- Front half of the upper skin of an indoor delivery robot. Guests see it, luggage knocks it and cleaners wipe it.
- Datum: body axis, floor at z = 0, front toward −y; millimetres.
- The rear half meets it at y = 0, flush. Outer radius there: 235 at z 275, 222 at 375, 214.5 at 545, 210.5 at 910. The halves must not step at the seam.
- Steel strips on both flanks take M4 screws at y −8, z 430, 570 and 730. Their faces lie at x ±213.2, ±209.0 and ±207.4; at the lower two they lean inward by 1.7°.
- A cover strip 34 × 360, centred at z 568, lies over the seam and must hide the screws.
- The head stands inside: radius 204 at z 800, 1° taper, narrower upward. At the front its foot is at z 686 and its sensors start at 758.
- Below z 275 a scanner needs a free view.
- 2,000 a year.

The shape curves both ways and needs pads and ribs inside, so at 2,000 a year I mould it in ABS, 3.2 thick.

The upper edge sweeps from about 702 at the front to 895 at the flanks. That covers the head's foot at 686 and stays under the sensors at 758. The edge turns inward as a lip that ends 0.5 from the head. The lower edge stops at 275, clear of the scanner.

Six pads reach in to the steel faces, so the screws clamp solid plastic and do not bend the wall. Each head sits in a well on 2.5 of material, and the cover strip lies flat over it.

Above and below the strip there are no screws. Four thin ribs on each flank reach 6 past the seam, behind the rear half and 0.25 from it. They keep that half from being pressed in. Each half ends 0.25 short of y = 0, which leaves an even 0.5 seam.

CAD program (build123d, mm):

```python
"""Front shell."""

import math
from functools import cache
from build123d import *

WALL, SHELL_WALL = 3, 3.2
SEAM = 0.5
CORNER_R = 1.5
CLEAR = {3: 3.4, 4: 4.5, 5: 5.5, 6: 6.6, 8: 9, 10: 10.5}  # ISO 273 clearance holes
COVER_Z = 220
SLOT_Z = 236
JACKET_Z = 275
SLOT_END_Y = 50
JACKET = [(210.5, 910), (214.5, 545), (222, 375), (248.5, 210)]  # a straight, then two tangent arcs
FRONT_EDGE = [(-260, 668), (-213, 702), (-190, 728), (-167, 769), (-142, 826), (-114, 869), (-70, 889), (0, 895), (20, 896.5)]
REAR_EDGE = [(-20, 898), (0, 895), (45, 884), (92, 865), (122, 849), (136, 827), (141, 790), (143, 720), (147, 615), (163, 520), (185, 446), (202.5, 399), (222, 367), (260, 325)]
SILL_Z, LIP_R = 615, 3
RAIL_SCREW_Y, RAIL_SCREW_ZS, SHELL_SEAT, SHELL_PAD = 8, (430, 570, 730), 2.5, 13  # the seat's thickness under a screw head, the pad's height
FINGER_ZS, FINGER_STAGGER, FINGER_DEPTH, FINGER_REACH, FINGER_PLAY = (305, 350, 812, 842), 4, 4, 6, 0.25  # each shell reaches behind the other
HEAD_R = 204
EAR_Z = 800
HEAD_TAPER = 1
REAR_PANEL_R = 202
DOOR_R = 195.5
DOOR_GAP = 2.3
PLATE = 3.04
SHEET = 1.9
FLOOR_Z = 282
WAIST_Z = 592
FLOOR_TOP = FLOOR_Z + PLATE
RAIL_X = 217.5
RAIL_LEAN = 1.7
STAY_X = 207.4
STAY_Z = WAIST_Z - SHEET


def tan(degrees):
    return math.tan(math.radians(degrees))


def turned(*points):
    """A body of revolution about z from its corners (r, z)."""
    return Solid.revolve(Face(Wire.make_polygon([(r, 0, z) for r, z in points])), 360, Axis.Z)


def across(points, x0=-300, x1=300):
    """A side view (y, z) drawn through from x0 to x1."""
    return Solid.extrude(Face(Wire.make_polygon([(x0, y, z) for y, z in points])), (x1 - x0, 0, 0))


def facing(point, way, x_dir=None):
    return Plane(point, x_dir=x_dir, z_dir=way).location


def slab(x=(-400, 400), y=(-400, 400), z=(-100, 1100)):
    return Solid.make_box(x[1] - x[0], y[1] - y[0], z[1] - z[0], Plane((x[0], y[0], z[0])))


def jacket_section(inset=0):
    rows = [(r - inset, z) for r, z in JACKET]
    with BuildSketch(Plane.XZ) as section:
        with BuildLine():
            flank = Line(rows[:2])
            waist = TangentArc(rows[1:3], tangent=flank % 1)
            TangentArc(rows[2:], tangent=waist % 1)
            Polyline(rows[-1], (0, rows[-1][1]), (0, rows[0][1]), rows[0])
        make_face()
    return section.sketch


@cache
def jacket_barrel(inset=0):
    with BuildPart() as body:
        revolve(jacket_section(inset), Axis.Z)
    return body.part


@cache
def jacket_body(side, inset=0):
    """The front (-1) or rear (1) half of the barrel under its sweeping edge, reaching a little past the seam."""
    edge = Edge.make_spline([Vector(y, z) for y, z in (REAR_EDGE if side > 0 else FRONT_EDGE)])
    points = [edge @ (k / 48) + (edge % (k / 48)).cross(Vector(0, 0, 1)) * inset for k in range(49)]
    with BuildPart() as body:
        with BuildSketch(Plane.YZ.offset(-300)):
            with BuildLine():
                Spline(*points)
                Polyline(points[-1], (points[-1].X, 200), (points[0].X, 200), points[0])
            make_face()
        extrude(amount=600, dir=(1, 0, 0))
        add(jacket_barrel(inset).rotate(Axis.Z, -90 * side), mode=Mode.INTERSECT)
        fillet(body.faces().filter_by(GeomType.EXTRUSION).edges().filter_by(GeomType.BSPLINE), CORNER_R if inset else LIP_R)
    return body.part


def head_radius(z):
    return HEAD_R - (z - EAR_Z) * tan(HEAD_TAPER)


def head_cone(inset=0):
    return turned((0, 660), (head_radius(660) - inset, 660), (head_radius(1000) - inset, 1000), (0, 1000))


def jacket_bore(side):
    """What the jacket's lip closes round: the head, and at the rear the door and the panel under it."""
    if side < 0:
        return head_cone(-SEAM)
    ear, sill, panel, door = EAR_Z - SEAM, SILL_Z + SEAM, REAR_PANEL_R + SEAM, DOOR_R + DOOR_GAP
    return turned((0, 340), (panel, 340), (panel, sill), (door, sill + SEAM), (door, ear - SEAM), (head_radius(ear) + SEAM, ear), (head_radius(1000) + SEAM, 1000), (0, 1000))


def jacket_radius(z):
    return max(point.Y for point, _ in jacket_barrel().find_intersection_points(Axis((0, 0, z), (0, 1, 0))))


def rail_x(z):
    return RAIL_X - (z - FLOOR_TOP) * tan(RAIL_LEAN)


def rail_seat(y, z):
    """A place on the outer face of the +x side rail, or of the stay above it; its z points outward."""
    x, lean = (rail_x(z), RAIL_LEAN) if z < STAY_Z else (STAY_X, 0)
    return facing((x, y, z), (1, 0, tan(lean)), (0, 1, 0))


def shell_screw_holes(side):
    well = turned((0, 0), (CLEAR[4] / 2, 0), (CLEAR[4] / 2 + 0.12, SHELL_SEAT), (4.1, SHELL_SEAT), (4.35, SHELL_SEAT + 5), (0, SHELL_SEAT + 5))
    return [Rot(0, 0, 90 - 90 * s) * rail_seat(s * side * RAIL_SCREW_Y, z) * well for z in RAIL_SCREW_ZS for s in (-1, 1)]


def shell_finger(side, z):
    """A rib on the +x flank that reaches past the seam and lies against the other shell."""
    r, tip, tail = jacket_radius(z) - SHELL_WALL, -side * FINGER_REACH, side * 52
    plan = [(r - FINGER_DEPTH, tip), (r - 1.5, tip), (r - FINGER_PLAY, tip / 2), (r - FINGER_PLAY, side * SEAM / 2), (r + 2, side * SEAM / 2), (r + 2, tail), (r - FINGER_DEPTH - 0.7, tail)]
    with BuildPart() as finger:
        with BuildSketch(Plane.XY.offset(z)):
            Polygon(*plan[::side], align=None)
        extrude(amount=2, both=True)
        add(across([(tip, z - 0.65), (tip, z + 0.65), (tail, z + 1.2), (tail, z - 1.2)]), mode=Mode.INTERSECT)
    return finger.part


def seam_line():
    """A round-bottomed groove from the sill to the side strips."""
    r = round(jacket_radius(SILL_Z), 1)
    with BuildPart() as groove:
        with BuildSketch(Plane.XZ) as section:
            Polygon((r - 0.9, SILL_Z - 2), (r + 1, SILL_Z - 4), (r + 1, SILL_Z), align=None)
            fillet(section.vertices().sort_by(Axis.X)[0], 0.7)
        revolve(axis=Axis.Z)
        add(slab(y=(-5, 170)), mode=Mode.INTERSECT)
    return groove.part


side = -1

near, far, high = side * SEAM / 2, side * 45, SHELL_PAD / 2
with BuildPart() as ribs:  # a pad on the rail behind each screw, and the fingers
    with BuildSketch(*[Plane(rail_seat(0, z)) for z in RAIL_SCREW_ZS]):
        Polygon(*[(near, high), (near, -high), (far, -high - 1), (far, high + 1)][::side], align=None)
    extrude(amount=5)
    add([shell_finger(side, z + side * FINGER_STAGGER) for z in FINGER_ZS])
    mirror(about=Plane.YZ)
    add(jacket_barrel(WALL * 2 / 3).rotate(Axis.Z, 90), mode=Mode.INTERSECT)
with BuildPart() as half:
    add(jacket_body(side))
    add(slab(y=sorted((side * SEAM / 2, side * 400)), z=(COVER_Z + SEAM if side > 0 else JACKET_Z, 1000)), mode=Mode.INTERSECT)
    add(jacket_body(side, SHELL_WALL), mode=Mode.SUBTRACT)
    add(jacket_bore(side), mode=Mode.SUBTRACT)
    add(ribs.part)
    if side > 0:
        with BuildSketch(Plane.YZ) as slot:  # the ends of the lidar slot
            Polygon((-10, SLOT_Z - 0.2), (SLOT_END_Y, SLOT_Z + 1), (SLOT_END_Y, JACKET_Z - 1), (-10, JACKET_Z + 0.2), align=None)
            fillet(slot.vertices().group_by(Axis.X)[-1], 17)
        extrude(amount=300, both=True, mode=Mode.SUBTRACT)
        add(seam_line(), mode=Mode.SUBTRACT)
    add(shell_screw_holes(side), mode=Mode.SUBTRACT)

result = half.part
```
